Design the moving half of the fold in a spraying drone's arm. Datum: x outward along the tube's axis from the hinge line, which lies 14 mm to the folding side; z along the hinge line.
- Arm: carbon tube, 40 mm outside, 37 mm inside, starting at x 54.
- Fixed half: a slot 34 mm wide and an end face at x 48. Two short pins enter from its cheeks into bushes 10 mm outside and 6 mm long. Cables pass between the pins.
- A union nut comes from the tube's side: 50 mm clear inside its thread, a 15° shoulder at x 68, a tail bored 45.6 mm.
- A soft brake track, radius 22.7 mm about the hinge, must rub and hold the folded arm.
- Swing: up to 110°.
- Lift: 132 N at x 685, which the pins must not carry.
- 120,000 a year.

Lift gives 132 x 0.637 = 84 N·m at the end face, so that face has to carry it. I put a 49.4 mm collar there, which just passes inside the nut's thread. The nut's shoulder pushes the collar onto the fixed half.

The shape suits die casting in A380. Besides the drilled holes, two surfaces need machining: the tube's seat is bored, and the butting face is milled square to it, since any error there tilts the rotor.

The tube sits 76 mm deep in a 40.2 mm bore, which leaves 0.1 mm all round for glue. Two 4.1 mm holes take rivets as a second hold. The socket is 45 mm outside. Its 2.4 mm wall sees about 25 MPa beside the collar, without counting the tube.

Two ears, about 6 mm thick to suit the bushes, reach into the slot with 0.2 mm play a side and leave the middle free for cables. Behind the hinge they end in round tails that reach 24 mm from it, so they press 1.3 mm into the brake track.

The part in CadQuery (millimetres):

```python
"""Fold knuckle."""

import math
import cadquery as cq

TUBE_D = 40
TUBE_START = 54
PIN_Y = 14
PIN_BUSH_D = 10
EAR_IN, EAR_OUT, EAR_LOW, EAR_TOP, TAIL_R, TAIL_TIP = 10.7, 16.8, -1, 15, 19, 5
BUTT_X, COLLAR_END, COLLAR_D, SHOULDER_ANGLE = 48, 68, 49.4, 15  # the union nut draws this collar onto the fixed half's end face
FERRULE_END, FERRULE_D, FERRULE_BORE, RIVET_X = 130, 45, TUBE_D + 0.2, 118.6
RIVET_D = 4.1
Z = cq.Vector(0, 0, 1)


def tan(degrees):
    return math.tan(math.radians(degrees))


def outline(corners, z, inset=0.0):
    """A wire at height z through the anticlockwise corners, each rounded by its radius, with every side moved in by inset.

    The first corner is sharp.
    """
    points = [cq.Vector(x, y, 0) for x, y, _ in corners]
    wire = cq.Workplane("XY", origin=(0, 0, z))
    for k, (_, _, r) in enumerate(corners):
        a = (points[k] - points[k - 1]).normalized()
        b = (points[(k + 1) % len(points)] - points[k]).normalized()
        at = points[k] + Z.cross(a + b) * (inset / (1 + a.dot(b)))
        if k == 0:
            wire = wire.moveTo(at.x, at.y)
        elif r:
            turn = math.atan2(a.cross(b).z, a.dot(b))
            r = max(r - math.copysign(1, turn) * inset, 0.4)
            back = r * math.tan(abs(turn) / 2)
            start, end = at - a * back, at + b * back
            middle = at + (b - a).normalized() * (r / math.cos(turn / 2) - r)
            wire = wire.lineTo(start.x, start.y).threePointArc((middle.x, middle.y), (end.x, end.y))
        else:
            wire = wire.lineTo(at.x, at.y)
    return wire.close().val()


EAR_FOOT = BUTT_X - 0.8
EAR_GAP = [(x, s * (EAR_IN - x * tan(1))) for x, s in ((-60, -1), (EAR_FOOT, -1), (EAR_FOOT, 1), (-60, 1))]

# collar and ferrule, as (x, radius)
collar, r, bore, tail = COLLAR_D / 2, FERRULE_D / 2, FERRULE_BORE / 2, -TAIL_R - TAIL_TIP
knuckle = (
    cq.Workplane("XY")
    .polyline([
        (EAR_FOOT, 9.4),
        (EAR_FOOT, collar - 1.3),
        (BUTT_X + 0.5, collar),
        (COLLAR_END - (collar - r) * tan(SHOULDER_ANGLE), collar),
        (COLLAR_END, r),
        (FERRULE_END - 0.6, r),
        (FERRULE_END, r - 0.6),
        (FERRULE_END, bore + 0.6),
        (FERRULE_END - 0.6, bore),
        (TUBE_START, bore),
        (TUBE_START, 18),
        (TUBE_START - 1, 17),
        (TUBE_START - 1, 10.6),
    ])
    .close()
    .revolve(360, (0, 0, 0), (1, 0, 0))
)

# relief of the end face beside the ears
relief = (
    cq.Workplane("XZ")
    .polyline([(EAR_FOOT, 9.6), (EAR_FOOT + 0.4, 25), (EAR_FOOT - 1, 25)])
    .close()
    .extrude(30, both=True)
)
knuckle = knuckle.cut(relief).cut(relief.mirror("XY"))

# ears, with 2 degrees of draft
ear_corners = [
    (BUTT_X + 2, EAR_LOW, 0),
    (BUTT_X + 2, EAR_TOP, 0),
    (31, EAR_TOP, 8),
    (0, PIN_Y + 10, 9.5),
    (tail, PIN_Y + 4, TAIL_TIP),
    (tail, PIN_Y - 4, TAIL_TIP),
    (20, EAR_LOW, 10),
]
ear = cq.Workplane(
    obj=cq.Solid.makeLoft(
        [outline(ear_corners, 9.7), outline(ear_corners, EAR_OUT, (EAR_OUT - 9.7) * tan(2))],
        True,
    )
)
knuckle = knuckle.union(ear).union(ear.mirror("XY"))

gap = cq.Workplane("XZ").polyline(EAR_GAP).close().extrude(40, both=True)
knuckle = knuckle.cut(gap)

# the butting face is milled round the ears
milled = (
    cq.Workplane("YZ", origin=(EAR_FOOT - 1, 0, 0))
    .polyline([
        (-30, 30),
        (30, 30),
        (30, EAR_OUT),
        (EAR_LOW - 0.3, EAR_OUT),
        (EAR_LOW - 0.3, -EAR_OUT),
        (30, -EAR_OUT),
        (30, -30),
        (-30, -30),
    ])
    .close()
    .extrude(BUTT_X - EAR_FOOT + 1)
)
knuckle = knuckle.cut(milled)

# pin bush and rivet holes
pin_hole = cq.Workplane("XY").center(0, PIN_Y).circle(PIN_BUSH_D / 2).extrude(EAR_OUT + 3, both=True)
rivet_holes = cq.Workplane("XY").center(RIVET_X, 0).circle(RIVET_D / 2).extrude(FERRULE_D, both=True)
knuckle = knuckle.cut(pin_hole).cut(rivet_holes)

result = knuckle
```
